- Body of a robot-arm joint. It holds the drive and carries the next arm piece on its side.
- Datum: output face at z = 0, barrel axis along z, side opening toward +x.
- The drive enters from z = 0. It is 80 mm across up to z = 44 and 66.96 mm behind that. It has 16 M3 screws on a 36.75 mm radius, the first at 11.25°, and a 3 mm dowel on the same radius at 180° that stands 4 mm past z = 44.
- A lip seal of 81 mm outside diameter sits at z = 0.5 to 3.5.
- The next piece's 74.96 mm spigot enters 9 mm deep at x = 53.5, centred on z = 77. Its 16 radial M3 threads lie 4.3 mm in, the first 11.25° from the z direction.
- A cap closes the rear on a plane through z = 112 that rises 13° toward +x. Its three M3 screws are on a 33 mm radius at 0°, 120° and 240°.
- Load: 144 N m, as torque or bending. Splashes.
- 150 a year.

A hollow T with a shoulder inside suits a casting, and 150 a year pay for a pattern and core box. So it is A356, sand cast round a core, then bored, drilled and painted.

The drive seats on a shoulder at z = 44, which has a 67 mm bore 9 mm long and takes the 16 threads. At 144 N m of torque each screw passes 144,000 / 36.75 / 16 = 245 N, by friction under its head's clamp. A tightened M3 clamps with 2,000 N or so, which at a friction coefficient of 0.15 holds 300 N: enough, but only with all 16 fully tightened. In bending the hardest pulled one takes twice the 245 N, 490 N, well under the clamp. In front of the shoulder the barrel only encloses the drive and holds the seal, so 2.8 mm of wall is enough there, and 2.5 mm round the seal; behind the shoulder the wall is 4 mm.

The side neck is 83 mm outside and 75 inside. Bending gives about 8 MPa on the full ring, and the screw holes leave ample margin.

The slanted rim stands at z = 122 on the port's side, just over the port, and drops to 102 opposite, which opens the rear for work inside. Three bosses carry the cap's threads.

The part in build123d (millimetres):

```python
"""Large housing."""

import math
from dataclasses import dataclass
from functools import cache
from build123d import *

PITCH = {2: 0.4, 2.5: 0.45, 3: 0.5, 4: 0.7, 5: 0.8, 6: 1, 8: 1.25, 10: 1.5, 12: 1.75, 16: 2}
CLEAR = {2.5: 2.9, 3: 3.4, 4: 4.5, 5: 5.5, 6: 6.6, 8: 9, 10: 11}
LEAD = 0.5  # lead-in chamfer
SINK_D = 7.2


@dataclass(frozen=True)
class Size:
    """A joint size. z runs from the housing's output face to the cap, x out through the side port."""

    name: str
    r: float  # barrel
    port: float  # height of the port's axis
    reach: float  # from the barrel's axis to the next piece
    top: float  # crown of the cap
    seam: float  # height of the slanted seam on the axis
    slant: float
    spigot: float  # diameter of the output flange and of the port's socket
    dish: float  # hollow of the output flange
    ring_screws: int
    cap_circle: float  # radius
    gear_d: float  # reducer and motor from here on
    gear_end: float
    gear_flange: float  # thickness of the output bearing's flange
    gear_screws: int
    ratio: int
    race_d: float
    race_end: float
    cup_d: float
    output_circle: float
    output_screws: int
    stator_d: float
    rotor_d: float
    stack: float
    nose: float  # how far the wave generator's hub stands out for the tube's seal

    gear_circle = property(lambda j: j.gear_d / 2 - 3.25)  # radius of the reducer's bolt circle
    gear_angles = property(lambda j: evenly(j.gear_screws, 180 / j.gear_screws))
    gear_pilot = property(lambda j: j.cup_d / 2 + 2)  # radius of the pilots on both faces of the circular spline
    carrier_d = property(lambda j: j.stator_d + 7)
    boss = property(lambda j: j.output_circle + 3.5)  # radius of the flexspline's boss
    shaft_start = property(lambda j: j.gear_end - 8 - j.nose + TUBE_SEAL_W)
    pilot_end = property(lambda j: j.race_end + FLEX_BOSS - 0.5)
    band = property(lambda j: j.gear_end + 2 * FLANGE_T)  # the shoulder in the housing that takes the drive
    back = property(lambda j: j.gear_end + j.stack + 22)  # rear face of the motor carrier
    face = property(lambda j: j.reach - GAP)  # end of the port's neck
    neck_d = property(lambda j: j.spigot + 8)


LARGE = Size("Large", r=43, port=77, reach=54, top=129, seam=112, slant=13, spigot=75, dish=61, ring_screws=16, cap_circle=33,
             gear_d=80, gear_end=38, gear_flange=19, gear_screws=16, ratio=120, race_d=60, race_end=19, cup_d=63.5, output_circle=20, output_screws=16,
             stator_d=60, rotor_d=34, stack=20, nose=3)
GAP = 0.5  # between links that turn on each other
NECK, SOCKET, RING_AT = 8.5, 9, 4.3  # the neck with its radial screws
BLEND = 6  # how far the port's blend runs out along the barrel
WALL, BAND_H, BOSS_R, BOSS_H = 4, 9, 4.2, 15
CAP_ANGLES = (0, 120, 240)
FLEX_BOSS = 5
SEAL_W = 3.5
FLANGE_T = 3
STACK_PIN, STACK_PIN_ANGLE, STACK_PIN_OUT = (3, 20), 180, 4  # a dowel clocks the drive's pieces to each other and to the housing
TUBE_SEAL_W = 3
ON = (Align.CENTER, Align.CENTER, Align.MIN)
UNDER = (Align.CENTER, Align.CENTER, Align.MAX)


def polar(r, angle):
    return r * math.cos(math.radians(angle)), r * math.sin(math.radians(angle))


def outline(*corners, plane=Plane.XY):
    """A polygon. A third figure at a corner chamfers it, or rounds it if negative."""
    with BuildSketch() as sketch:
        turn = sum(a[0] * b[1] - a[1] * b[0] for a, b in zip(corners, corners[1:] + corners[:1]))
        Polygon(*[c[:2] for c in corners][:: 1 if turn > 0 else -1], align=None)
        for x, y, size in (c for c in corners if len(c) == 3):
            corner = min(sketch.vertices(), key=lambda v: math.hypot(v.X - x, v.Y - y))
            chamfer(corner, size) if size > 0 else fillet(corner, -size)
    return plane * sketch.sketch


def half_section(*corners):
    """Corners (r, z) of a turned piece."""
    return outline(*corners, plane=Plane.XZ)


def bore(d, depth):
    Cylinder(d / 2, depth, align=UNDER, mode=Mode.SUBTRACT)


def tapped(d, depth):
    """A blind metric thread over its deeper core hole."""
    bore(d, depth)
    bore(round(d - PITCH[d], 1), depth + 3 * PITCH[d])


def sunk_hole(d, depth, head):
    """A hole with a 90 degree countersink that is head wide at the face."""
    cone = (head - d) / 2
    add(Solid.revolve(Face(Wire.make_polygon([(0, 0, 1), (0, 0, -depth), (d / 2, 0, -depth), (d / 2, 0, -cone), (head / 2 + 0.2, 0, 0.2), (head / 2 + 0.2, 0, 1)])), 360, Axis.Z),
        mode=Mode.SUBTRACT)


def flipped(z):
    """A face at z that looks down."""
    return Location((0, 0, z), (180, 0, 0))


def circle_of(r, angles, z=0, down=False):
    return [Pos(*polar(r, a)) * (flipped(z) if down else Pos(0, 0, z)) for a in angles]


def evenly(count, start=0):
    return [start + 360 * k / count for k in range(count)]


def radial(r, angles, z):
    """Places on a round face, looking outward."""
    return [Rot(0, 0, a) * Location((r, 0, z), (0, 90, 0)) for a in angles]


def ring(j, r, z):
    return radial(r, evenly(j.ring_screws, 180 / j.ring_screws), z)


def socket(j, mouth):
    """A neck's socket with its countersunk radial holes; mouth looks out of it."""
    revolve(mouth * half_section((0, 0), (j.spigot / 2 + LEAD, 0), (j.spigot / 2, -LEAD), (j.spigot / 2, -SOCKET), (0, -SOCKET)),
            Axis(mouth), mode=Mode.SUBTRACT)
    with Locations(*[mouth * place for place in ring(j, j.neck_d / 2, -RING_AT)]):
        sunk_hole(CLEAR[3], 5, SINK_D)


def port_mouth(j):
    return Location(Plane((j.face, 0, j.port), x_dir=(0, 0, 1), z_dir=(1, 0, 0)))


def seam_plane(j, lift=0):
    rise = polar(1, j.slant)
    return Plane((0, 0, j.seam + lift), x_dir=(rise[0], 0, rise[1]), z_dir=(-rise[1], 0, rise[0]))


def seam_height(j, angle):
    return j.seam + polar(j.cap_circle, angle)[0] * math.tan(math.radians(j.slant))


@cache
def port_blend(j):
    """The side port, flowing into the barrel: rings from the port's shoulder to a saddle on the barrel."""
    port_r, barrel_r, shoulder, steps = j.r - 0.5, j.r - 0.1, j.face - NECK, 48
    rings = [[] for _ in range(6)]
    for angle in evenly(steps):
        along, across = polar(1, angle)
        saddle = (abs(across / (port_r + 0.2)) ** 2.5 + abs(along / (port_r + BLEND)) ** 2.5) ** -0.4
        landing = math.sqrt(barrel_r**2 - (saddle * across) ** 2)
        knee = landing + (saddle - port_r) * saddle * across**2 / landing
        for k, points in enumerate(rings):
            t = k / (len(rings) - 1)
            r = port_r + t * t * (saddle - port_r)
            points.append(((1 - t) ** 2 * shoulder + 2 * t * (1 - t) * knee + t * t * landing, r * across, j.port + r * along))
    rings.append([(-10, y / 3, j.port + (z - j.port) / 3) for _, y, z in rings[0]])
    *skin, root = [Wire([Edge.make_spline(points, periodic=True, parameters=list(range(steps + 1)))]) for points in rings]
    return Solid(Shell([Face(skin[0]), *Shell.make_loft(skin).faces(), *Shell.make_loft([skin[-1], root], ruled=True).faces(), Face(root)]))


def housing_skin(j, stock=0):
    """The T of barrel and port. The casting has stock on its three ends."""
    with BuildPart() as part:
        with Locations(Location((0, 0, -stock), (0, 0, 180))):
            Cylinder(j.r, j.top + 20, align=ON)
        add(port_blend(j))
        with Locations(port_mouth(j) * Pos(0, 0, stock)):
            Cylinder(j.neck_d / 2, NECK + stock + 1, align=UNDER)
        split(bisect_by=seam_plane(j, stock), keep=Keep.BOTTOM)
    return part.part


def housing_room(j, stock=0):
    """The cored hollow, with the shoulder for the drive and three bosses for the cap."""
    inner, gear, band = j.r - WALL, j.gear_d / 2 + 0.2 - stock, j.carrier_d / 2 - stock
    with BuildPart() as port:
        with Locations(port_mouth(j) * Pos(0, 0, 30)):
            Cylinder(j.spigot / 2 - 2, j.face + 30, align=UNDER)
        Cylinder(j.r + 0.5, j.band + BAND_H + 1, align=ON, mode=Mode.SUBTRACT)
    with BuildPart() as part:
        revolve(half_section((0, -30), (gear, -30), (gear, j.band - stock), (band, j.band - stock), (band, j.band + BAND_H),
                             (inner, j.band + BAND_H, -3), (inner, j.top + 30), (0, j.top + 30)))
        add(port.part)
        for angle in CAP_ANGLES:
            with BuildSketch(Plane.XY.offset(seam_height(j, angle) - BOSS_H)):
                with PolarLocations(j.cap_circle + 5, 1, angle):
                    SlotCenterToCenter(10, 2 * BOSS_R)
            extrude(amount=BOSS_H + 6, mode=Mode.SUBTRACT)
    return part.part


j = LARGE

with BuildPart() as part:
    add(housing_skin(j))
    add(housing_room(j), mode=Mode.SUBTRACT)
    socket(j, port_mouth(j))
    seal = j.gear_d / 2 + 0.5
    revolve(half_section((0, 0), (seal + LEAD, 0), (seal, LEAD), (seal, SEAL_W), (0, SEAL_W)), mode=Mode.SUBTRACT)
    revolve(half_section((0, j.band), (j.carrier_d / 2 + LEAD, j.band), (j.carrier_d / 2, j.band + LEAD), (0, j.band + LEAD)), mode=Mode.SUBTRACT)
    with Locations(*circle_of(j.gear_circle, j.gear_angles, j.band, down=True)):
        bore(3, BAND_H + 3)
    with Locations(*circle_of(j.gear_circle, [STACK_PIN_ANGLE], j.band, down=True)):
        bore(STACK_PIN[0] + 0.1, STACK_PIN_OUT + 1)
    for angle in CAP_ANGLES:
        with Locations(*circle_of(j.cap_circle, [angle], seam_height(j, angle) + 1)):
            tapped(3, 10)

result = part.part
```
